- Holds and guides the upper end of a suspension spring, lets its preload be set, and ends the suspension's upward travel.
- Datum: underside of a 6 mm aluminium deck, z downward. The part hangs there, held by one M6 flush screw that reaches 10 mm below the deck.
- The spring has an inner diameter of 28 mm. Its upper seat slides on this part and is held at z = 28 by two thin nuts, each 6 mm high, which must be adjustable by hand spanner.
- A rubber buffer rises from below. Its top is at z = 98 at rest and must be stopped after about 6 mm.
- Loads: 86 N from the spring, and 500 N upward from the buffer, shock included.
- Damp cave air. Two a year.

One straight rod can do all three jobs: guide the seat, carry the nuts and meet the buffer. Its length follows from the travel. At 92 mm it ends 6 mm above the resting buffer.

I cut it from 12 mm bright stainless rod and thread it M12 from the lower end over 86 mm, so that the nuts can run on from below. The upper end is tapped M6, 18 mm deep, for the deck's screw. An M10 rod would leave only about 1 mm of wall round that thread; M12 leaves 2 mm.

Both loads push the rod up against the deck, so the screw only holds it in place. On the end face their 586 N make about 10 MPa, which the aluminium bears easily. Both ends have 0.5 mm chamfers. The stainless steel is passivated against rust in the damp. That doesn't stop galling, and the nuts are stainless too, so the M12 thread gets anti-seize paste before they are run on.

The model, in CadQuery:

```python
"""Spring stud. Hangs from the deck inside the spring; the buffer meets its lower end.

Here z runs upward from the lower end; the deck's underside is at z = 92."""

import cadquery as cq

PITCH = {3: 0.5, 4: 0.7, 5: 0.8, 6: 1, 8: 1.25, 10: 1.5}
STUD_D = 12
STUD_L = 92


def blind(body, d, depth):
    """A tapped hole that runs down from the top face."""
    return (
        body.faces(">Z").workplane().circle(d / 2).cutBlind(-depth)
        .faces(">Z").workplane().circle((d - PITCH[d]) / 2).cutBlind(-(depth + 2 * PITCH[d]))
    )


THREAD_L = 18

part = cq.Workplane("XY").circle(STUD_D / 2).extrude(STUD_L).edges("%CIRCLE").chamfer(0.5)
part = blind(part, 6, THREAD_L)

result = part
```
